Three fingers of a robot hand each have a small link that bends the last joint along with the middle one. That makes 120 links a year.

Dimensions start at the pin fixed in the finger's first segment. x runs to the pin in the last segment, and y toward the palm; all in mm.

- Pins: 2 in diameter, 24.4 apart, both free to turn in the link.
- Slot round the link: 2.1 wide, with 2.5 of free radius round each pin.
- A light extension spring of 0.28 wire hooks into the link at x 20.8, y -2.5, and pulls with up to 1.7 N. It takes up the play in the joints.

The link is pushed and pulled with up to 200 N in a hard fist. It runs in grease, at room temperature.

A hard fist asks for 200 N through a slot only 2.1 mm wide. Stainless 304 sheet of 1.5 mm fits it with 0.3 mm on each side, and a laser cuts the whole outline in one go.

The shank is 2.2 mm wide and sees 200 / (2.2 x 1.5) = 61 MPa. The eyes are 4.4 mm across, which leaves 1.2 mm of steel round each hole. They are reamed to 2.03 mm, because a loose eye would be felt at the fingertip.

The spring needs a place of its own, so a lug 2.8 mm across stands out toward the finger's back, with a 1 mm hole for the wire. A sloping web joins it to the nearby eye. That way the spring hooks straight into the link and needs no extra pin there.

The model, in build123d:

```python
"""End link."""

from collections import namedtuple
from math import cos, dist, radians, sin
from build123d import *

Size = namedtuple("Size", "first second end seam width radius tongue joint_pin end_pin pad_roll")
LONG = Size(first=40, second=25, end=27, seam=9, width=15.4, radius=7, tongue=4.6, joint_pin=15, end_pin=14, pad_roll=0)
PIN = 2
EYE_PLAY = 0.03
LINK_T = 1.5
LINK_W = 2.2
LINK_EYE = 4.4
LINK_BLEND = 1
CRANK_ANGLE, ROCKER_ANGLE = 32, 58  # toward the wrist, from the palm side and from the back
END_CRANK = 4
END_ROCKER = 3.95
LUG_AT, LUG_D, LUG_HOLE = (3.6, 2.5), 2.8, 1  # on the end link: before its far eye, and toward the back


def crank(radius):
    """Where a link's fixed end lies from the joint before it: y to the finger's back, z to its tip."""
    return -radius * cos(radians(CRANK_ANGLE)), -radius * sin(radians(CRANK_ANGLE))


def rocker(radius):
    """Where a link's moving end lies from the joint that it bends: y to the finger's back, z to its tip."""
    return radius * cos(radians(ROCKER_ANGLE)), -radius * sin(radians(ROCKER_ANGLE))


def link_length(length, crank_r, rocker_r):
    y, z = rocker(rocker_r)
    return round(dist(crank(crank_r), (y, z + length)), 1)


def link_outline(length, *lugs):
    """From the fixed eye along x; the palm lies toward +y."""
    with BuildSketch() as outline:
        Rectangle(length, LINK_W, align=(Align.MIN, Align.CENTER))
        with Locations((0, 0), (length, 0)):
            Circle(LINK_EYE / 2)
        for x, y in lugs:
            with Locations((x, y)):
                Circle(LUG_D / 2)
                Rectangle(LUG_D, -y, align=(Align.CENTER, Align.MIN))
            Polygon((x, y - LUG_D / 2), (length, -LINK_EYE / 2), (length, 0), (x, 0), align=None)
        fillet([v for v in outline.vertices() if abs(abs(v.Y) - LINK_W / 2) < 0.01], LINK_BLEND)
    return outline.sketch


def lug_place(size):
    return link_length(size.second, END_CRANK, END_ROCKER) - LUG_AT[0], -LUG_AT[1]


def end_link_outline(size):
    return link_outline(link_length(size.second, END_CRANK, END_ROCKER), lug_place(size))


size = LONG

with BuildPart() as link:
    extrude(end_link_outline(size), amount=LINK_T)
    with Locations((0, 0, LINK_T), (link_length(size.second, END_CRANK, END_ROCKER), 0, LINK_T)):
        Hole((PIN + EYE_PLAY) / 2)
    with Locations((*lug_place(size), LINK_T)):
        Hole(LUG_HOLE / 2)

result = link.part
```
